When a drone's lid is shut, the spare length of a ribbon cable must not be caught under it. This part keeps the slack in a corner of the body. Datum: the body's axis, and the circuit board's upper face at z = 0.
- The body's inner walls are at x = 34.9 and y = 34.9 mm, and meet in a corner of 2.8 mm radius; the lid's underside is at z = 6.6.
- A round spacer, 7 mm in diameter, stands at (19, 19) and can locate the part.
- The ribbon has eight wires of 0.6 mm. On edge it is 4.8 mm high. It lies in three runs with bends of 2.1 mm radius, and is pushed in from the side after this part is fitted.
- A plug 3 mm high stands on the board close to the spacer, on its +x, -y side.
- No screws or glue. Two per drone, 600 a year.

The part is a low roofed corner with two sides open, so the folded ribbon can be pushed in from the side. Printed in PETG with the roof on the bed, it needs no support.

It is 6.4 mm high, 0.2 mm under the lid, which therefore keeps it in place. Below the 0.8 mm roof there are 5.6 mm for a ribbon that stands 4.8 mm high. The two outer walls, 0.9 mm thick, stand 0.3 mm off the body. A boss with a 7.3 mm bore slips over the spacer. Between boss and outer wall about 10 mm remain; three runs 4.2 mm apart take 9.

A quarter of the boss is cut away for the first 3.6 mm above the board, which clears the 3 mm plug by 0.6 mm.

The model, in build123d:

```python
"""Cable cover. Slips over a spacer and fills the tube's corner. Its roof keeps a ribbon's folds off spacer and rim while the top plate is shut"""

from build123d import *

CORE = 76.2
CORE_WALL = 3.2
CORE_H = 29
PLATE_T = 3
GRIP_T = 1
SPACER_PITCH = 38
SPACER_D = 7
SPACER_SHORT = 0.2
BOARD_T = 1.6
BOARD_GAP = 4.8
DAMPER_FLANGE = 1
DAMPER_SQUEEZE = 0.2
FC_T = 1
COVER_FROM = 17
COVER_WALL = 0.9
COVER_ROOF = 0.8
COVER_FIT = 0.3
COVER_GATE_H = 3.6  # a quarter of the cover's boss stands clear above the stack cable's plug
BOX_PLAY = 0.3
BOX_R = 2.6
POWER_PLUG_DROP = 7
Z_BOTTOM = POWER_PLUG_DROP + GRIP_T
Z_CORE = Z_BOTTOM + PLATE_T
Z_TOP = Z_CORE + CORE_H
STACK_SLEEVE_L = FC_T + 2 * (DAMPER_FLANGE - DAMPER_SQUEEZE)
Z_FC = Z_TOP - (STACK_SLEEVE_L + FC_T) / 2
Z_ESC = Z_FC - BOARD_GAP - BOARD_T
SPACER_L = Z_TOP - SPACER_SHORT - Z_ESC - BOARD_T
COVER_H = SPACER_L
CORE_INSIDE = CORE - 2 * CORE_WALL
BOX_SIDE = CORE_INSIDE - 2 * BOX_PLAY
ON_BASE = (Align.CENTER, Align.CENTER, Align.MIN)

corner = (Align.MIN, Align.MIN)
with BuildPart() as cover:
    for inset, height, mode in ((0, COVER_H, Mode.ADD), (COVER_WALL, COVER_H - COVER_ROOF, Mode.SUBTRACT)):
        with BuildSketch():
            RectangleRounded(BOX_SIDE - 2 * inset, BOX_SIDE - 2 * inset, BOX_R - inset)
            with Locations((COVER_FROM, COVER_FROM)):
                Rectangle(CORE, CORE, align=corner, mode=Mode.INTERSECT)
        extrude(amount=height, mode=mode)
    with Locations((SPACER_PITCH / 2, SPACER_PITCH / 2)):
        Cylinder((SPACER_D + COVER_FIT) / 2 + COVER_WALL, COVER_H, align=ON_BASE)
        Hole((SPACER_D + COVER_FIT) / 2)
        Box(SPACER_D, SPACER_D, COVER_GATE_H, align=(Align.MIN, Align.MAX, Align.MIN), mode=Mode.SUBTRACT)

result = cover.part
```
